Heights are from the floor of the body's cartridge bore.
- Job: limits a coil valve's flow by covering part of the outlet window when turned by spanner. Also houses stem, seals and return spring.
- Body: 21 mm bore, 22.4 mm above a ledge at 18.5. An O-ring 18.5 x 1.5 on this part seals the 21 mm bore between 14.5 and 16.5. Window from 1 to 9, about 70° either side of the outlet. A 3 mm stop pin stands on the ledge, 11.05 mm off axis and 90° anticlockwise from the outlet, seen from above, 4 mm high; it must allow 125°.
- Bonnet: 19 mm bore, underside at 22.6.
- Plug: lower edge moves from 5 to 1 and sets the window's height; top at 9 when open. Half its rim is 18.9 mm across. Hub 7 x 2.2 mm.
- Stem 3.95 mm; O-ring 3.7 x 1.5; retainer 8.04 x 1.6 mm; spring 8 mm, standing at 17.2.
- Gland: M14 x 1, seat at 33.5, O-ring 12 x 1.5.
- Scale ring: 17.1 mm flats, underside at 27.9, one position only.
- 25 bar water, 120 °C.
- 50,000 yearly.

Width and height of the outlet window are set separately. This part sets the width with a half-tube skirt, 20.9 mm outside and 19 mm inside. The plug runs within it and keeps its whole 4 mm stroke at every setting.

A 22.2 mm collar, 4 mm high, turns between ledge and bonnet with 0.1 mm of play. At 25 bar the thrust is 2.5 x 346 mm² = 866 N, so turning takes 866 N x 10.3 mm x 0.15 = 1.3 N m plus seal drag, which is easy with a spanner. A curved track in the collar takes the inner half of the stop pin and ends the turn after 125°.

The top is a 17 mm hexagon. A seventh flat takes off one corner, so the scale ring fits one way only, and a shallow groove lets it snap under the other corners.

Inside, a 4 mm bore guides the stem between its O-ring seat and the spring's 8.5 mm room. Nearly everything is concentric, so it is turned from C360 bar; skirt, track and flats are milled.

The part in OpenSCAD (millimetres):

```openscad
// Presetting insert. Its own hexagon takes the spanner. It turns with about 1.7 N m at 25 bar, and the ends of the pin's track bear 15 N m.
// Z = 0 is the skirt's foot, 0.2 mm above the floor of the body's cartridge bore. Names that end in _Z are heights above the valve's base, 36.5 mm below that floor.
// Wide open, the part's +X stands 25° clockwise from the outlet, seen from above.

$fn = 96;
eps = 0.01;

GLAND_M = [14, 1];
RUN_OUT = 1.5;
SEAL_W = 2;
SEAL_DEPTH = 1.2;
SEAL_STEP = 0.6;
EDGE = 0.5;
PLAY = 0.1;
STROKE = 4;
PRESET = 125;
NECK_Z = 65.5;
FLOOR_Z = 36.5;
CAGE_D = 21;
LEDGE_Z = 55;
// the presetting's stop pin lies half in the body and half in the insert's collar
PIN_D = 3;
PIN_L = 4;
PIN_R = 11.05;
PIN_AT = 90;
SEAT_FLANGE_T = 1;
DISC_T = 2.5;
CARRIER_T = 1.5;
CARRIER_HUB = [7, 2.2];
STEM_D = 4;
// the skirt is half a tube; it sets the outlet window's width, and the plug its height
SKIRT_BORE = 19;
SKIRT_GAP = 0.2;
SKIRT_TURN = -25;
INSERT_COLLAR = [22.2, PIN_L];
SHANK_D = 19;
INSERT_AF = 17;
INSERT_TOP_Z = 70;
INSERT_SEAL_Z = 51;
SPRING_Z = 53.7;
SPRING_BORE = 8.5;
STEM_SEAL_D = 6.5;
SEAL_RETAINER_D = 8;
SEAL_RETAINER_H = 1.6;
GLAND_L = 6.5;
SCALE_T = 1;
SCALE_BORE = 18.3;
DISC_Z = FLOOR_Z + SEAT_FLANGE_T + STROKE;
CARRIER_Z = DISC_Z + DISC_T;
RETAINER_Z = CARRIER_Z + CARRIER_T + CARRIER_HUB[1] + 2 * PLAY;
SKIRT_Z = FLOOR_Z + SKIRT_GAP;
SCALE_Z = NECK_Z - PLAY - SCALE_T;

// The half section of a turned shape, from diameters and heights.
module section(outline) {
    polygon([for (p = outline) [p[0] / 2, p[1]]]);
}

// A solid of revolution about Z; its ends are flat.
module turn(outline) {
    ends = [[0, outline[len(outline) - 1][1]], [0, outline[0][1]]];
    rotate_extrude() section(concat(outline, ends));
}

module groove(mouth, root, z, width) {
    rotate_extrude()
        section([[mouth + 2 * eps, z], [root, z], [root, z + width], [mouth + 2 * eps, z + width]]);
}

// The cutter for one spanner flat, facing +X.
module flat(across, z, height) {
    translate([across / 2, -across / 2, z]) cube([5, across, height + eps]);
}

// Six spanner flats, one of them facing -Y.
module flats(across, z, height) {
    for (i = [0:5]) rotate(30 + 60 * i) flat(across, z, height);
}

function polar(r, a) = r * [cos(a), sin(a)];

// A slot of width w with round ends, along an arc about the origin.
module slot_arc(r, start, end, w) {
    n = 50;
    caps = 48;
    polygon(concat(
        [for (i = [0:n]) polar(r + w / 2, start + (end - start) * i / n)],
        [for (i = [1:caps - 1]) polar(r, end) + polar(w / 2, end + 180 * i / caps)],
        [for (i = [0:n]) polar(r - w / 2, end + (start - end) * i / n)],
        [for (i = [1:caps - 1]) polar(r, start) + polar(w / 2, start + 180 + 180 * i / caps)]
    ));
}

function minor(thread) = thread[0] - thread[1];

function seal_bore(thread) = thread[0] + SEAL_STEP;

// The hole for a screwed plug with an O-ring behind its thread: lead-in, seal bore, thread and run-out.
function socket(thread, mouth, depth, way) =
    let (d = thread[0], bore = seal_bore(thread),
         steps = [[bore + 0.6, 0], [bore, 0.4], [bore, SEAL_W], [d, SEAL_W], [d, depth - RUN_OUT],
                  [minor(thread), depth - RUN_OUT], [minor(thread), depth]])
    [for (s = steps) [s[0], mouth + way * s[1]]];

// Open seats for a retainer at z and the stem's O-ring over it, which the pressure pushes against solid metal.
function stem_seal(z) =
    let (step = z + SEAL_RETAINER_H)
    [[SEAL_RETAINER_D, step], [STEM_SEAL_D + 0.4, step], [STEM_SEAL_D, step + 0.3], [STEM_SEAL_D, step + SEAL_W]];

INSERT_OD = CAGE_D - PLAY;
INSERT_L = INSERT_TOP_Z - SKIRT_Z;
COLLAR_H = LEDGE_Z - SKIRT_Z;
HEX_H = SCALE_Z - SKIRT_Z;
INSERT_SKIRT = [[INSERT_OD, 0], [INSERT_OD, COLLAR_H], [INSERT_COLLAR[0], COLLAR_H],
                [INSERT_COLLAR[0], COLLAR_H + INSERT_COLLAR[1]]];
INSERT_SHANK = [[SHANK_D - PLAY, COLLAR_H + INSERT_COLLAR[1]], [SHANK_D - PLAY, INSERT_L - 1],
                [SHANK_D - PLAY - 1, INSERT_L]];
PLUG_ROOF = CARRIER_Z + CARRIER_T - SKIRT_Z;
INSERT_CAGE = concat(
    [[SKIRT_BORE + 2 * EDGE, -eps], [SKIRT_BORE + 2 * EDGE, 0], [SKIRT_BORE, EDGE],
     [SKIRT_BORE, PLUG_ROOF], [SEAL_RETAINER_D, PLUG_ROOF]],
    stem_seal(RETAINER_Z - SKIRT_Z));
INSERT_HOLE = concat(
    [[seal_bore(GLAND_M) + 0.6, INSERT_L + eps]],
    socket(GLAND_M, INSERT_L, GLAND_L + 2, -1),
    [[SPRING_BORE, INSERT_L - GLAND_L - 2], [SPRING_BORE, SPRING_Z - SKIRT_Z]]);
INSERT_GROOVE = [INSERT_OD, CAGE_D - 2 * SEAL_DEPTH, INSERT_SEAL_Z - SKIRT_Z, SEAL_W];
SCALE_GROOVE = [SHANK_D, SCALE_BORE - PLAY, HEX_H, SCALE_T + 0.3];
// the stop pin's track, and its end angles
TRACK_R = PIN_R - PLAY / 2;
TRACK_DEPTH = PIN_L + 0.3;
TRACK = [PIN_AT - SKIRT_TURN, PIN_AT - SKIRT_TURN + PRESET];

module insert() {
    difference() {
        turn(concat(INSERT_SKIRT, INSERT_SHANK));
        turn(INSERT_CAGE);
        turn(INSERT_HOLE);
        translate([0, 0, -eps]) cylinder(d = STEM_D, h = INSERT_L + 2 * eps);
        for (g = [INSERT_GROOVE, SCALE_GROOVE])
            groove(g[0], g[1], g[2], g[3]);
        flats(INSERT_AF, HEX_H, INSERT_L - HEX_H);
        // a seventh flat, so that the scale ring fits one way only
        flat(INSERT_AF, HEX_H, INSERT_L - HEX_H);
        translate([0, 0, COLLAR_H + PIN_L - TRACK_DEPTH])
            linear_extrude(TRACK_DEPTH + eps)
                slot_arc(TRACK_R, TRACK[0], TRACK[1], PIN_D);
        translate([0, -CAGE_D / 2, -eps]) cube([CAGE_D, CAGE_D, PLUG_ROOF + eps]);
    }
}

insert();
```
